A robot's tool swings through 90 degrees on one pin, once or twice in each 20 s cycle, three shifts a day. Design that pin.

- It passes through two aluminium side plates, each 7.94 mm thick with an 8 mm bore, whose inner faces are 53 mm apart.
- Between them the tool's carrier turns on two bronze bushes, 12 mm long, with bores of 8.03 mm. Each begins 0.3 mm inside its plate.
- The load is up to 1 kN, half at each end.
- The pin must stay put sideways under shaking, yet come out with hand tools when the bushes are worn. It can be reached from both sides, and nothing limits its length outside the plates.
- Oil mist and plastic dust are usual.
- 300 are needed a year.

Bushes are cheaper to replace than bores, so the pin should be harder than the bronze and smooth: C45, turned to 7.97 mm. It slides into the plates with 0.03 mm of play and into the bushes with 0.06 mm.

A 14 mm head, 3 mm thick, stops it at one side. At the other, a groove 6 mm in diameter takes a standard clip. The groove begins 68.98 mm from the head. The plates measure 68.88 mm over their outsides, so the clip goes on without squeezing them together.

Each half of the load passes from a plate to its bush over about 10.3 mm between their middles. That bends the pin with 5.1 Nm, or about 100 MPa, well under C45's yield. The groove lies outside the plates, where no bending reaches it. The pin's end is chamfered to enter the bushes.

CAD program (CadQuery, mm):

```python
"""Pivot pin."""

import cadquery as cq

PLATE_8 = 7.94
LEAD_IN = 0.5
PIVOT_D = 8
WRIST_W = 53

PIVOT_GRIP, PIVOT_CLIP = WRIST_W + 2 * PLATE_8 + 0.1, (6, 12, 0.7)  # DIN 6799: groove, outside, thickness


def pivot_pin_profile():
    r, (groove, _, thick), end = PIVOT_D / 2 - 0.015, PIVOT_CLIP, PIVOT_GRIP + 3
    return [
        (0, -3),
        (6, -3),
        (7, -2),
        (7, 0),
        (r, 0),
        (r, PIVOT_GRIP),
        (groove / 2, PIVOT_GRIP),
        (groove / 2, PIVOT_GRIP + thick + 0.1),
        (r, PIVOT_GRIP + thick + 0.1),
        (r, end - LEAD_IN),
        (r - LEAD_IN, end),
        (0, end),
    ]


pin = cq.Workplane("XZ").polyline(pivot_pin_profile()).close().revolve(360, (0, 0, 0), (0, 1, 0))

result = pin
```
